- Seals the lid of an electrical box on a greenhouse carrier to IP54.
- Datum: the box's centre.
- The box's rim is a 2 mm thick sheet edge, 500 × 280 mm outside.
- The lid is flat, with a skirt that measures 508 × 288 mm inside. Screwed down on stops, it stands 2 mm above the rim.
- Four pillars, 10 mm across flats, stand inside the box at ±200 × ±110 mm.
- The seal must stay with the lid when a mechanic opens it, and close again many times.
- Drips, humidity, fertiliser; the sheet is folded, so the rim isn't perfectly level.
- 300 a year.

The gap is fixed at 2 mm, so thickness sets the squeeze. Closed-cell foam 3 mm thick is pressed by a third, enough to follow an uneven rim and still spring back after many openings. Closed cells don't soak up water.

The rim is only 2 mm wide and the lid can sit a little off, so the strip is 10 mm wide: 2 mm lies outside the wall and 6 inside. That makes a frame of 504 × 284 mm outside and 484 × 264 inside. It has 2 mm of room to the lid's skirt all round and stays well clear of the pillars.

It is cut as one closed frame on a steel-rule die, so there is no joint to leak, and glued into the lid. The die is cheap enough for 300 a year.

The part in FreeCAD (millimetres):

```python
"""Lid gasket."""

import FreeCAD as App
import Part
from FreeCAD import Vector

BOX = (500, 280, 126)
GASKET_T = 3
GASKET_OUTER = (BOX[0] + 4, BOX[1] + 4, 2)
GASKET_INNER = (BOX[0] - 16, BOX[1] - 16, 2)


def oblong(w, h, r):
    """A centred plate of the gasket's thickness with round corners."""
    plate = Part.makeBox(w, h, GASKET_T, Vector(-w / 2, -h / 2, 0))
    corners = [e for e in plate.Edges if e.BoundBox.ZLength > GASKET_T / 2]
    return plate.makeFillet(r, corners)


result = oblong(*GASKET_OUTER).cut(oblong(*GASKET_INNER))
Part.show(result)
```
